This frame holds a 1.5 kW motor's stator and end shields. x runs back from the shaft shoulder, y sideways; the axis is 80 mm high.

- Stator core: 126.03 mm diameter, x 51 to 161, pushed in from the front; 24 N m peak
- Shields: 128.015 mm spigots, 4 long, joints at x 23 and 181. Three M5 bolts each, radius 71.5, at 30, 150 and 270 degrees from horizontal, reaching 16.9 past the joint
- Base: four 10 mm holes, x 50 and 150, 125 across
- Terminal box: 79 square round x 65.5, at height 153; four M4 screws 50 apart, 3 mm gasket, lead plug 34.4 across x 12.4 at x 46.5
- In the box, M4: terminal board at x 70.5 and 85.5, y 11.5; earth at x 79, y -20
- On top: rating plate, 2 mm rivets 31 x 63 apart round x 145; outer earth, M4
- Cowl: inside radius 77.3, from x 182, blowing forward

Belt pull is 600 N at x -25. Heat to shed: 430 W. Washdown; 50,000 a year.

This shape has ribs, feet and a box seat in one body, and it must grip a steel core hot or cold. Sand-cast grey iron does both, since it grows nearly as steel does.

The bore is 126 mm, so the core sits 0.03 tight. At the nominal fit the hoop stress is at most 0.03 / 126 x 110 GPa = 26 MPa in the 4.5 mm wall. A 1 mm shoulder at x 161 stops the core, and a tapped hole above it takes a locking screw.

Tapered ribs, 3 mm at the tip, run along the airflow and step down before the cowl. Three bars give the shield bolts thread without thickening the whole barrel.

An upward belt pull loads each front foot bolt with 600 x 175 / 100 / 2 = 525 N. At 17 mm from the leg, that bends its 6.5 mm section to about 20 MPa over half the foot's length.

The casting carries 2.5 mm of stock on fitting faces. Stator seat and both registers are ground in one holding, so that they share an axis.

The model, in CadQuery:

```python
"""Frame."""

import cadquery as cq
from math import cos, radians, sin, sqrt, tan

AXIS_Z = 80
AXIS = cq.Plane((0, 0, AXIS_Z), (0, 1, 0), (1, 0, 0))
MERIDIAN = cq.Plane((0, 0, AXIS_Z), (0, 1, 0), (0, 0, -1))  # radius, and station along the motor
STOCK = 2.5  # on the machined faces of castings
DRAFT = 2
PITCH = {4: 0.7, 5: 0.8, 8: 1.25}
FRAME_FRONT, FRAME_REAR = 23, 181
BARREL_R, COLLAR_R, COLLAR_END = 67.5, 68.5, 33
RIB_R, RIB_TIP, RIB_TAPER, RIB_START, RIB_SLOPE = 76.5, 3, 4, 31, 30
SIDE_RIBS = (16, 0, -16, -32)  # above the axis
LOW_RIB, LOW_RIB_R = -44.5, 70.5
TOP_RIB_PITCH, TOP_RIB_Z, RIB_STEP = 17.25, 153.5, 170
SHOULDER_RIB_ANGLE, BELLY_RIB_R = 39, 73  # from upright
EAR_ANGLES, BOLT_R, BAR_W, BAR_START = (30, 150, 270), 71.5, 13, 30
BAND_END = BAR_START - 1  # so far the collar is turned, to clear the bolts
BOLT_D = 5
BOLT_THREAD = 18
FOOT_FRONT, FOOT_L, FOOT_IN, FOOT_OUT, FOOT_T = 33, 130, 42, 77, 13
FOOT_GROOVE, FOOT_PAD_L = (50, 68, 4.5), 20  # groove from, to, deep
LEG_T, LEG_LEAN = 6.5, 20
FOOT_HOLE_D, FEET_X, FOOT_PITCH = 10, 100, (100, 125)  # IEC 60072, frame 80
FOOT_HOLES = [(FEET_X + i * FOOT_PITCH[0] / 2, j * FOOT_PITCH[1] / 2) for i in (-1, 1) for j in (-1, 1)]
POST_X, POST_FOOT, POST_HEAD = 91, (23, 69), (28, 63)  # width, and reach from the middle
PAD_Z, PAD_L = 151, 68
REGISTER_D, REGISTER_L = 128, 5
STATOR_STOP_D, RELIEF_D, RELIEF_W = 124, 126.6, 4  # the shoulder that the stator is pressed against
WINDOW_X, WINDOW_L, WINDOW_W = 46.5, 34, 12  # way for the leads
CORE_X = 51
CORE_L = 110
STATOR_D = 126
CORE_END = CORE_X + CORE_L
LOCK_X = 78
BOX_X = 65.5
BOX_HALF = 39.5
BASE_GAP = 2
BOX_SEAT = (57, 57, 3.5)
SCREW_D = 4
SCREW_THREAD = 7.5
BOX_Z = PAD_Z + BASE_GAP
BOARD_X, BOARD_Y, FIX_PITCH, STUD_PITCH = 78, 11.5, 50, 15  # middle of the terminal board, then the screw pitches of box and board
BOX_SCREWS = [(BOX_X + i * FIX_PITCH / 2, j * FIX_PITCH / 2) for i in (-1, 1) for j in (-1, 1)]
BOARD_SCREWS = [(BOARD_X + i * STUD_PITCH / 2, BOARD_Y) for i in (-1, 1)]
EARTH_SCREW = (79, -20)  # on the frame's milled seat
PAD_HOLES = [*BOX_SCREWS, *BOARD_SCREWS, EARTH_SCREW]
PLATE_X = 145
RIVET_D = 2
RIVET_DEPTH = 6
RIVETS = [(i * 15.5, j * 31.5) for i in (-1, 1) for j in (-1, 1)]
OUTER_EARTH, OUTER_EARTH_Z, EARTH_BOSS_D, EARTH_PASS = (120, -24.5), 149, 9.5, 4  # both earth seats are left bare of paint


def slope(degrees):
    return tan(radians(degrees))


def outline(*points):
    """A closed wire through (u, v) points; a third number rounds that corner."""
    wire = cq.Wire.makePolygon([cq.Vector(p[0], p[1], 0) for p in points], close=True)
    for u, v, r in (p for p in points if len(p) == 3):
        corner = min(wire.Vertices(), key=lambda vertex: (vertex.Center() - cq.Vector(u, v, 0)).Length)
        wire = wire.fillet2D(r, [corner])
    return wire


def turned(*points, plane="XZ"):
    """An (r, z) outline revolved about z, or about the upright of another plane."""
    return cq.Workplane(plane).polyline(points).close().revolve(360, (0, 0, 0), (0, 1, 0))


def tap_drill_depth(d, thread):
    return thread + 2 * PITCH[d]


def drilled(d, depth):
    """A blind hole down from z = 0, with the point of a carbide drill."""
    return turned((0, 1), (d / 2, 1), (d / 2, -depth), (0, -depth - d / 2 * slope(20)))


def tapped(d, thread):
    """A blind tapped hole down from z = 0."""
    r, core, depth = d / 2, round(d - PITCH[d], 1) / 2, tap_drill_depth(d, thread)
    return turned((0, 1), (r, 1), (r, -thread), (core, -thread), (core, -depth), (0, -depth - core * slope(20)))


def holes(workplane, places, hole):
    """The same hole at several places of a workplane."""
    return workplane.pushPoints(places).eachpoint(lambda loc: hole.val().moved(loc), True)


def rib(place, tip, width=RIB_TIP, root=40):
    """Section of a tapered rib that points along +v."""
    spread = (tip - root) * slope(RIB_TAPER)
    left, right = place - width / 2, place + width / 2
    return outline((left - spread, root), (right + spread, root), (right, tip, 1.2), (left, tip, 1.2))


def reach(place, radius=RIB_R):
    return sqrt(radius**2 - place**2)


def frame_ribs():
    section = cq.Sketch()
    for turn, side in ((-90, -1), (90, 1)):
        for height in SIDE_RIBS:
            section.face(rib(side * height, reach(height)), angle=turn)
        section.face(rib(0, RIB_R), angle=side * SHOULDER_RIB_ANGLE)
        section.face(rib(side * TOP_RIB_PITCH, reach(TOP_RIB_PITCH, BELLY_RIB_R)), angle=180)
    for i in range(-2, 3):
        section.face(rib(i * TOP_RIB_PITCH, TOP_RIB_Z - AXIS_Z))
    section.circle(BARREL_R).clean()
    section.vertices().filter(
        lambda v: abs(v.Center().Length - BARREL_R) < 0.01 and abs(v.Center().y) > 0.01
    ).fillet(1.5).reset()
    for turn, side in ((-90, -1), (90, 1)):
        section.face(rib(side * LOW_RIB, reach(LOW_RIB, LOW_RIB_R)), angle=turn)
    section.clean()

    inner, outer = BARREL_R - 1, RIB_R + 8
    ends = turned((0, RIB_START), (inner, RIB_START), (outer, RIB_START + (outer - inner) * slope(RIB_SLOPE)),
                  (outer, FRAME_REAR - 1.2), (inner, FRAME_REAR - 0.2), (0, FRAME_REAR - 0.2), plane=MERIDIAN)
    # the top ribs duck under the box
    box_end = BOX_X + BOX_HALF
    under_box = (
        cq.Workplane("XZ")
        .polyline([(0, PAD_Z - 0.5), (box_end, PAD_Z - 0.5), (box_end + 20, TOP_RIB_Z + 0.5), (0, TOP_RIB_Z + 0.5)])
        .close()
        .extrude(BOX_HALF, both=True)
    )
    # the ribs step down before the cowl
    step = turned((RIB_R - 1, RIB_STEP), (outer, RIB_STEP - 0.5), (outer, FRAME_REAR), (RIB_R - 1, FRAME_REAR), plane=MERIDIAN)
    return (
        cq.Workplane(AXIS)
        .workplane(offset=RIB_START)
        .placeSketch(section)
        .extrude(FRAME_REAR - RIB_START)
        .intersect(ends)
        .cut(under_box)
        .cut(step)
    )


def frame_bars():
    """The three bars that take the shield bolts."""
    half, root = BAR_W / 2, BARREL_R - 4
    flat_top = half + (RIB_R - root) * slope(EAR_ANGLES[0] + RIB_TAPER)
    side_bar = outline((root, -half - 1), (RIB_R, -half, 1.5), (RIB_R, half, 1.5), (root, flat_top))
    low_bar = cq.Workplane(AXIS).placeSketch(cq.Sketch().face(rib(0, RIB_R, BAR_W, root), angle=180)).extrude(FRAME_REAR)
    ends = turned((root - 1, BAR_START - 0.5), (RIB_R + 1, BAR_START + 0.3), (RIB_R + 1, FRAME_REAR - 1.3), (root - 1, FRAME_REAR - 0.5),
                  plane=MERIDIAN)
    return (
        cq.Workplane(AXIS)
        .placeSketch(cq.Sketch().face(side_bar, angle=EAR_ANGLES[0]))
        .extrude(FRAME_REAR)
        .mirror("XZ", union=True)
        .union(low_bar)
        .intersect(ends)
    )


def frame_foot():
    """The foot on the +y side, with its leg and post."""
    groove_in, groove_out, groove_depth = FOOT_GROOVE
    leg_top, leg_out = 30, FOOT_IN + LEG_T
    lean = (leg_top - FOOT_T) * slope(LEG_LEAN)
    section = outline((FOOT_IN, -STOCK), (groove_in - 0.5, -STOCK), (groove_in + 0.5, groove_depth, 2), (groove_out - 0.5, groove_depth, 2),
                      (groove_out + 0.5, -STOCK), (FOOT_OUT, -STOCK), (FOOT_OUT, FOOT_T - 0.4, 1), (leg_out, FOOT_T + 0.4, 2),
                      (leg_out - lean, leg_top), (FOOT_IN - lean - 1, leg_top), (FOOT_IN - 0.5, FOOT_T - 3))
    # pads bridge the groove under the bolts
    pads = (
        cq.Workplane("XY", origin=(0, 0, -STOCK))
        .pushPoints([(x, (groove_in + groove_out) / 2) for x, y in FOOT_HOLES if y > 0])
        .rect(FOOT_PAD_L, groove_out - groove_in + 4)
        .extrude(STOCK + groove_depth + 1, taper=-2 * DRAFT)
    )
    taper = FOOT_OUT / 2 * slope(1.5)
    plan = outline((FOOT_FRONT - taper, 0), (FOOT_FRONT + FOOT_L + taper, 0), (FOOT_FRONT + FOOT_L - taper, FOOT_OUT, 3), (FOOT_FRONT + taper, FOOT_OUT, 3))
    limits = cq.Workplane("XY", origin=(0, 0, -STOCK)).placeSketch(cq.Sketch().face(plan)).extrude(AXIS_Z)
    post = []
    for z, (width, out) in ((FOOT_T - 2, POST_FOOT), (AXIS_Z + SIDE_RIBS[-1], POST_HEAD)):
        inner, spread = FOOT_IN + 0.5, (out - FOOT_IN) * slope(RIB_TAPER)
        wire = outline((POST_X - width / 2 - spread, inner), (POST_X + width / 2 + spread, inner), (POST_X + width / 2, out, 1.5), (POST_X - width / 2, out, 1.5))
        post.append(wire.moved(cq.Location(cq.Vector(0, 0, z))))
    return (
        cq.Workplane("YZ", origin=(FOOT_FRONT, 0, 0))
        .placeSketch(cq.Sketch().face(section))
        .extrude(FOOT_L)
        .union(pads)
        .intersect(limits)
        .union(cq.Workplane(obj=cq.Solid.makeLoft(post, True)))
    )


def frame_casting():
    bore = STATOR_D / 2 - STOCK
    front, rear = FRAME_FRONT - STOCK, FRAME_REAR + STOCK
    barrel = turned((0, front - 1), (bore, front - 1), (COLLAR_R + 2, front), (COLLAR_R + 2, BAND_END - 2.5), (COLLAR_R, BAND_END - 1.5),
                    (COLLAR_R, COLLAR_END), (BARREL_R - 1, COLLAR_END + 3), (BARREL_R - 1, FRAME_REAR - 8), (COLLAR_R, FRAME_REAR - 5), (COLLAR_R, rear), (bore, rear + 1), (0, rear + 1),
                    plane=MERIDIAN)
    foot = frame_foot()

    # flush with the two tall ribs
    spread = 20 * slope(RIB_TAPER)
    pad = (
        cq.Workplane("XY", origin=(BOX_X, 0, TOP_RIB_Z - 20))
        .rect(PAD_L - 1 + 2 * spread, 4 * TOP_RIB_PITCH + RIB_TIP + 2 * spread)
        .extrude(20 + BOX_Z + STOCK - TOP_RIB_Z, taper=RIB_TAPER)
    )
    # bosses for the rating plate
    plate_bosses = (
        cq.Workplane("XY", origin=(PLATE_X, 0, TOP_RIB_Z - 20))
        .pushPoints(RIVETS)
        .circle(3 + 20 * slope(DRAFT))
        .extrude(20, taper=DRAFT)
    )
    # the earth boss leans on the upper rib, so that rain runs past it
    spread = 16 * slope(DRAFT)
    r, back = EARTH_BOSS_D / 2 + spread, -TOP_RIB_PITCH - OUTER_EARTH[1] + spread
    earth_boss = (
        cq.Workplane("XY", origin=(*OUTER_EARTH, OUTER_EARTH_Z + 2 - 16))
        .moveTo(-r, 0)
        .threePointArc((0, -r), (r, 0))
        .lineTo(r, back)
        .lineTo(-r, back)
        .close()
        .extrude(16, taper=DRAFT)
    )
    return (
        barrel
        .union(frame_ribs())
        .union(frame_bars())
        .union(foot)
        .union(foot.mirror("XZ"))
        .union(pad)
        .union(plate_bosses)
        .union(earth_boss)
        .cut(turned((0, 0), (bore, 0), (bore, rear + 5), (0, rear + 5), plane=MERIDIAN))
    )


REGISTER = [(REGISTER_D / 2 + 0.5, 0), (REGISTER_D / 2, 0.5), (REGISTER_D / 2, REGISTER_L)]
FRONT_MOUTH, REAR_MOUTH = ([*REGISTER, (d / 2, REGISTER_L + 3)] for d in (STATOR_D, STATOR_STOP_D))
BAR_ENDS = [(BAR_START, -1), (FRAME_REAR - 1, 1)]  # station, and the way that it looks
BOLTS = [(BOLT_R * cos(radians(angle)), BOLT_R * sin(radians(angle))) for angle in EAR_ANGLES]


frame = frame_casting().cut(
    turned((0, 0), (RIB_R, 0), (RIB_R, BAND_END), (COLLAR_R, BAND_END), (COLLAR_R, FRAME_FRONT),
           *[(r, FRAME_FRONT + depth) for r, depth in FRONT_MOUTH],
           (STATOR_D / 2, CORE_END - RELIEF_W), (RELIEF_D / 2, CORE_END - RELIEF_W), (RELIEF_D / 2, CORE_END), (STATOR_STOP_D / 2, CORE_END),
           *[(r, FRAME_REAR - depth) for r, depth in REAR_MOUTH[::-1]], (RIB_R, FRAME_REAR), (RIB_R, FRAME_REAR + 9), (0, FRAME_REAR + 9),
           plane=MERIDIAN)
)

# the feet are milled at z = 0
frame = frame.cut(cq.Workplane("XY").rect(4 * FRAME_REAR, 4 * FOOT_OUT).extrude(-AXIS_Z))
frame = frame.cut(cq.Workplane("XY", origin=(BOX_X, 0, BOX_Z)).rect(2 * BOX_HALF, 2 * BOX_HALF).extrude(10))

# the gasket lies in a rebate round the box's seat
seat_l, seat_w, seat_r = BOX_SEAT
seat = cq.Workplane("XY", origin=(BOX_X, 0, PAD_Z)).rect(seat_l, seat_w).extrude(BOX_Z - PAD_Z).edges("|Z").fillet(seat_r)
rebate = cq.Workplane("XY", origin=(BOX_X, 0, PAD_Z)).rect(2 * BOX_HALF, 2 * BOX_HALF).extrude(BOX_Z - PAD_Z).cut(seat)
frame = frame.cut(rebate)

# the boss is faced right across, so that a lug lies flat between the ribs
frame = frame.cut(
    cq.Workplane("XY", origin=(*OUTER_EARTH, OUTER_EARTH_Z))
    .slot2D(EARTH_PASS + WINDOW_W, WINDOW_W)
    .extrude(TOP_RIB_Z - OUTER_EARTH_Z)
)
frame = frame.cut(cq.Workplane("XY", origin=(WINDOW_X, 0, BOX_Z)).slot2D(WINDOW_L, WINDOW_W, 90).extrude(AXIS_Z - BOX_Z))
frame = frame.cut(
    cq.Workplane("XY", origin=(LOCK_X, 0, BOX_Z)).circle(SCREW_D / 2).extrude(-(BOX_Z - AXIS_Z - STATOR_D / 2 + 1))
)
frame = frame.cut(cq.Workplane("XY").pushPoints(FOOT_HOLES).circle(FOOT_HOLE_D / 2).extrude(FOOT_T + 2))

screw_hole = tapped(SCREW_D, SCREW_THREAD)
frame = frame.cut(holes(cq.Workplane("XY", origin=(0, 0, BOX_Z)), PAD_HOLES, screw_hole))
frame = frame.cut(holes(cq.Workplane("XY", origin=(0, 0, OUTER_EARTH_Z)), [OUTER_EARTH], screw_hole))
frame = frame.cut(holes(cq.Workplane("XY", origin=(PLATE_X, 0, TOP_RIB_Z)), RIVETS, drilled(RIVET_D, RIVET_DEPTH)))
for x, way in BAR_ENDS:
    bar_end = cq.Workplane(cq.Plane((x, 0, AXIS_Z), (0, way, 0), (way, 0, 0)))
    frame = frame.cut(holes(bar_end, BOLTS, tapped(BOLT_D, BOLT_THREAD)))

result = frame
```
